Customers bolt their own tools to this outermost plate of an underwater arm. Its tool face is the datum; angles are seen from the arm.

- Tool side, to ISO 9409-1-50-4-M6: four M6 on a 50 mm circle, at 45° and every 90° after; a 6 mm pin hole on that circle at 0°; a 31.5 mm recess, free for 6 mm.
- Arm side: a 74 mm round adapter with a central pilot, 31.46 mm across and 2 mm high. It has twelve M2.5 threads, 4.5 mm deep, on a 68 mm circle from 0°, and a hole for a 3 mm dowel on a 50 mm circle at 90°.
- The adapter's face may lie at most 10 mm behind the tool face.
- The tool's lead leaves the centre at 165°, behind the tool, in a channel 5 mm wide and 4.5 mm high. The adapter has 2.5 mm of that height, cut through its pilot too; this plate has the rest.
- No screw may stand above the tool face.
- The load is 5 kg, centred 100 mm out; peak joint torque is 45 N m.
- Tools are changed often, in salt water. 60 a year.

Frequent tool changes wear the M6 threads, and salt water gets into them. I use 316 stainless, turned as a ring and then milled and drilled. Tumbling takes off the burrs, and passivating cleans the surface. Stainless screws can gall and seize in 316, so the tool's screws get anti-seize grease at every change.

The thickness follows from the recess: 6 mm free for the tool plus 2 mm for the adapter's pilot makes 8 mm. One 31.5 mm bore right through serves both, so tool and arm share a centre. The M6 threads stop 6 mm deep, one screw diameter, and only their 5 mm core runs on through the last 2 mm. With threads right through, a tool's screw that entered more than 8 mm would meet the adapter and force the ring off it; here it jams where the thread ends. The threads are milled, since a tap's lead would carry them on into those 2 mm. A screw that jams doesn't clamp the tool, so I give the limit in the customer's fitting instructions: a tool's screw may enter at most 6 mm.

Twelve M2.5 screws hold the ring near its rim, outside the tool's bolt circle. A tilting moment of 45 N m pulls the worst one with 4 × 45 / (12 × 0.068) = 221 N. Their heads sit in pockets 4.2 mm deep that open to the rim, well below the tool face, with 3.8 mm of metal under them.

A 3 mm dowel in the back fixes the angle. The lead gets a channel 5 mm wide and 2 mm deep in the rear face, midway between two screws.

The model, in build123d:

```python
"""Tool flange. The tool face lies at z = -13 and looks toward -z; the arm is on the +z side, and z = 0 is where the last joint's housing begins.
Of that joint's sizes below, only its outside shapes the flange."""

import math
from types import SimpleNamespace
from build123d import *

SEAM = 0.5  # running gap between two links
BREAK = 0.2
LEAD = 0.6
SEAL_WIDTH = 3.5
SEAL_SECTION = 4
CLIP_GROOVE = 0.9
CLIP_MARGIN = 0.9
BACKING = 2  # the ring behind the inner seal
THIN_BEARING = 4  # width of the 67 series
THIN_OUTSIDE = {12: 18, 15: 21, 17: 23, 20: 27, 25: 32}
PITCH = {2: 0.4, 2.5: 0.45, 3: 0.5, 4: 0.7, 5: 0.8, 6: 1, 8: 1.25}
CLEARANCE = {2: 2.4, 2.5: 2.9, 3: 3.4, 4: 4.5, 5: 5.5, 6: 6.6, 8: 9}
DOWEL = 3
DOWEL_LENGTH = 8
AIR = 0.5  # between what turns and what stands
WAVE_ROOM = 1
LIP = 1
PLATE_PILOT = 1.5
PLATE_FLANGE = 3
SMALL_SCREW = 2.5
RING_HUB = 3.5
READER_RIM = 3
READER = 1.6
BOARD = 1.6
CARRIER_FLANGE = 1
CARRIER_PILOT = 2.5
CARRIER_LENGTH = 5.5
CARRIER_TRAVEL, CARRIER_NUT = 0.6, 2  # the carrier can be set this far each way on its thread; its lock nut
STANDOFF = 5
LIGHT_WIRE = 1.6


def joint_size(**sizes):
    """One size of joint, with the stations along its axis: z = 0 is the housing's mouth, +z leads to the cover."""
    s = SimpleNamespace(**sizes)
    s.seal_seat = s.land + 2 * SEAL_SECTION
    s.outer_seal = CLIP_MARGIN + CLIP_GROOVE
    s.inner_seal = s.gland - BACKING - SEAL_WIDTH
    s.bearing_rear = s.gland + s.bearing_width
    s.hub_end = s.bearing_rear + s.nut
    s.boss_seat = s.hub_end + AIR + s.cup_wall - s.boss
    s.gear_rear = s.boss_seat + s.cup_length
    s.ledge = s.gear_rear - s.spline_width
    s.wave_seat = s.gear_rear - s.shaft_flange
    s.wall_front = s.gear_rear + WAVE_ROOM
    s.wall_rear = s.wall_front + LIP + THIN_BEARING
    s.stack_front = s.wall_rear + AIR + s.end_turns
    s.plate_front = s.stack_front + s.stack + s.end_turns + AIR
    s.case_end = s.plate_front + PLATE_PILOT
    s.plate_rear = s.case_end + PLATE_FLANGE
    s.brake_rear = s.plate_rear + s.brake_width
    s.tie_seat = s.gear_rear + s.case_flange if s.case < s.spline else s.plate_rear  # a slim case is held by its flange, a full one by long screws
    s.ring_seat = s.brake_rear - RING_HUB
    s.shaft_end = s.brake_rear - CARRIER_FLANGE
    s.carrier = s.shaft_end + AIR
    s.carrier_end = s.carrier + CARRIER_LENGTH
    s.tube_step = s.carrier + CARRIER_PILOT - CARRIER_TRAVEL
    s.tube_end = s.carrier_end + CARRIER_NUT
    s.reader = s.brake_rear + READER_RIM
    s.board = s.reader + READER + STANDOFF
    s.board_top = s.board + BOARD
    s.spigot_end = s.spigot_length - SEAM
    s.output_head = s.boss_seat + s.boss + s.tube_flange
    s.tail = s.shaft - 0.5
    s.flats = s.tail - 1
    s.ring_bore = s.flats - 0.5
    s.tube_tail = s.tube - 0.2
    s.tube_thread = s.tube - 1
    s.wave_bore = THIN_OUTSIDE[s.tube]
    s.ear_phase = 180 / s.ties + 60
    s.lead_angle = 180 - 180 / s.ties
    s.board_turn = s.lead_angle - 90  # the board's y points at the motor's leads
    return s


SMALL = joint_size(
    size=17, outside=74, blend=3, cover_screws=4, cover_circle=68, bore=63, cover_plate=5.5,
    gland=12, gland_bore=66, gland_thread=63, land=42, journal=35, bearing_outside=60, bearing_width=10, nut=4,
    spigot=28, spigot_length=12, passage=13, pin=2.5, pin_length=20, pin_foot=3, pin_circle=23, output_screw=4, output_length=25, output_circle=20,
    ratio=100, cup=43.2, cup_wall=0.5, cup_length=26.5, boss=3, boss_outside=28,
    spline=60, spline_width=6.5, spline_pilot=48, spline_pilot_length=2.5, ties=6, tie=3, tie_length=16, tie_circle=54,
    wave_width=6, wave_screw=2, wave_length=8, wave_circle=23, shaft=17, shaft_flange=2.5, shaft_flange_outside=28,
    tube=12, tube_bore=8.5, tube_flange=2.5, case=48, case_flange=4, ear_circle=43, stator=38, stator_bore=25, stack=14, end_turns=2.5,
    brake=38, brake_width=9, post_circle=31, board_outside=60, board_bore=12, wire=LIGHT_WIRE,
    watts=100, brake_torque=0.2, rated=18, peak=45, grams=dict(gear=150, motor=85, brake=50, bearing=130))
BAND, FLANGE = 4.5, 8
RIM_SCREWS = 12
RIM_CIRCLE = 68
RIM_POCKET = 5
RIM_POCKET_DEPTH = 4.2
TOOL_CIRCLE, TOOL_SCREW, TOOL_RECESS, TOOL_PIN = 50, 6, 31.5, 6  # ISO 9409-1-50-4-M6
TOOL_THREAD = 6  # depth of the tool's threads, milled; a tool's screw may enter no further
BAND_PILOT, FLANGE_DOWEL_CIRCLE, FLANGE_DOWEL_ANGLE = 2, 50, 90  # the pilot leaves the standard's 6 mm of the recess free
CHANNEL = 5
CHANNEL_ANGLE = 165
BAND_FACE = -SEAM - BAND
TOOL_FACE = BAND_FACE - FLANGE


def path(points):
    """Lays out a turned contour of (diameter, z) points. A third number breaks that corner: a chamfer, or a radius if it is negative.
    Gives (diameter, z, radius) points, where radius is that of the arc which ends there: positive if it turns left."""
    out = []
    for k, (d, z, *corner) in enumerate(points):
        if not corner:
            out.append((d, z, 0))
            continue
        here = Vector(d / 2, z)
        back, ahead = ((Vector(p[0] / 2, p[1]) - here).normalized() for p in (points[k - 1], points[(k + 1) % len(points)]))
        radius = max(-corner[0], 0)
        leg = radius / math.tan(math.radians(back.get_angle(ahead)) / 2) if radius else corner[0]
        start, end = here + back * leg, here + ahead * leg
        out += [(2 * start.X, start.Y, 0), (2 * end.X, end.Y, math.copysign(radius, ahead.cross(back).Z))]
    return out


def section(points, on=Plane.XZ):
    """The half section inside a closed contour, to revolve."""
    laid = path(points)
    with BuildSketch(on, mode=Mode.PRIVATE) as sketch:
        with BuildLine():
            for (d0, z0, _), (d1, z1, radius) in zip(laid, laid[1:] + laid[:1]):
                if radius:
                    RadiusArc((d0 / 2, z0), (d1 / 2, z1), -radius)
                elif math.hypot(d1 - d0, z1 - z0) > 1e-6:
                    Line((d0 / 2, z0), (d1 / 2, z1))
        make_face()
    return sketch.sketch


def round_about(circle, count, phase=0):
    return [(circle / 2 * math.cos(a), circle / 2 * math.sin(a)) for a in (math.radians(phase + 360 * k / count) for k in range(count))]


def at_angles(circle, angles, up=1):
    """Uneven spots, as they lie on a face that looks up or down."""
    return [round_about(circle, 1, up * angle)[0] for angle in angles]


def level(z, up=1):
    """The face at this height that looks up or down; x stays x."""
    return Plane((0, 0, z), x_dir=(1, 0, 0), z_dir=(0, 0, up))


def plain(face, spots, d, depth, through=True, reamed=False):
    """A pattern of holes that enter `face`; depth is that of the full diameter."""
    return SimpleNamespace(face=face, spots=spots, d=d, depth=depth, through=through, reamed=reamed, pitch=None, flat=False)


def tapped(face, spots, d, engaged, through=False, pitch=None):
    """Tapped holes: the thread goes two pitches past the screw's tip."""
    pitch = pitch or PITCH[d]
    depth = engaged if through else round(engaged + 2 * pitch, 1)
    return SimpleNamespace(face=face, spots=spots, d=d, depth=depth, through=through, reamed=False, pitch=pitch, flat=False)


def drilled_depth(h):
    """How deep the drill's full diameter goes."""
    return h.depth + (0 if h.through else 2 * h.pitch if h.pitch else 1 if h.reamed else 0)


def drill_size(h):
    return round(h.d - h.pitch, 2) if h.pitch else round(h.d - (0.1 if h.d <= 3 else 0.2), 1) if h.reamed else h.d


def hole(h):
    """One hole of a pattern as a cutter below z = 0, with the point that the drill leaves."""
    core, deep = drill_size(h), drilled_depth(h)
    if h.through or h.flat:
        return Solid.make_cylinder(h.d / 2, h.depth, level(0, -1))
    point = core / 2 / math.tan(math.radians(70))
    contour = [(0, 0), (h.d, 0), (h.d, -h.depth), (core, -h.depth), (core, -deep), (0, -deep - point)]
    return Solid.revolve(section(contour).face(), 360, Axis.Z)


def holes(patterns):
    """The cutters of these hole patterns, each in its place, to subtract from the part that is being built."""
    return [h.face.location * Pos(*spot) * cutter for h in patterns for cutter in [hole(h)] for spot in h.spots]


def flange_dowel_spot():
    return at_angles(FLANGE_DOWEL_CIRCLE, [FLANGE_DOWEL_ANGLE])


def channel_sketch():
    """The way for the tool's lead, partly in the flange and partly in the adapter. It lies behind the tool's pilot, and drains the recess too."""
    with BuildSketch(level(BAND_FACE - BAND_PILOT), mode=Mode.PRIVATE) as sketch:
        with PolarLocations(SMALL.outside / 2, 1, CHANNEL_ANGLE):
            Rectangle(SMALL.outside, CHANNEL)
    return sketch.sketch


def flange_contour():
    return [(TOOL_RECESS, TOOL_FACE, LEAD), (SMALL.outside, TOOL_FACE, LEAD), (SMALL.outside, BAND_FACE, BREAK), (TOOL_RECESS, BAND_FACE, LEAD)]


def flange_patterns():
    """Only the core of the tool's threads reaches the adapter: a screw that is too long jams before it, and can't force the flange off."""
    face = level(TOOL_FACE, -1)
    tool = tapped(face, round_about(TOOL_CIRCLE, 4, 45), TOOL_SCREW, TOOL_THREAD, through=True)
    return [plain(level(TOOL_FACE + RIM_POCKET_DEPTH, -1), round_about(RIM_CIRCLE, RIM_SCREWS), CLEARANCE[SMALL_SCREW], FLANGE - RIM_POCKET_DEPTH),
            tool, plain(face, tool.spots, drill_size(tool), FLANGE), plain(face, round_about(TOOL_CIRCLE, 1), TOOL_PIN, FLANGE, reamed=True),
            plain(level(BAND_FACE), flange_dowel_spot(), DOWEL, DOWEL_LENGTH / 2, through=False, reamed=True)]


with BuildPart() as piece:
    revolve(section(flange_contour()), Axis.Z)
    with BuildSketch(level(TOOL_FACE)):
        with PolarLocations(RIM_CIRCLE / 2 + RIM_POCKET / 2, RIM_SCREWS):
            SlotCenterToCenter(RIM_POCKET, RIM_POCKET)
    extrude(amount=RIM_POCKET_DEPTH, mode=Mode.SUBTRACT)
    extrude(channel_sketch(), amount=BAND_PILOT, mode=Mode.SUBTRACT)
    add(holes(flange_patterns()), mode=Mode.SUBTRACT)

result = piece.part
```
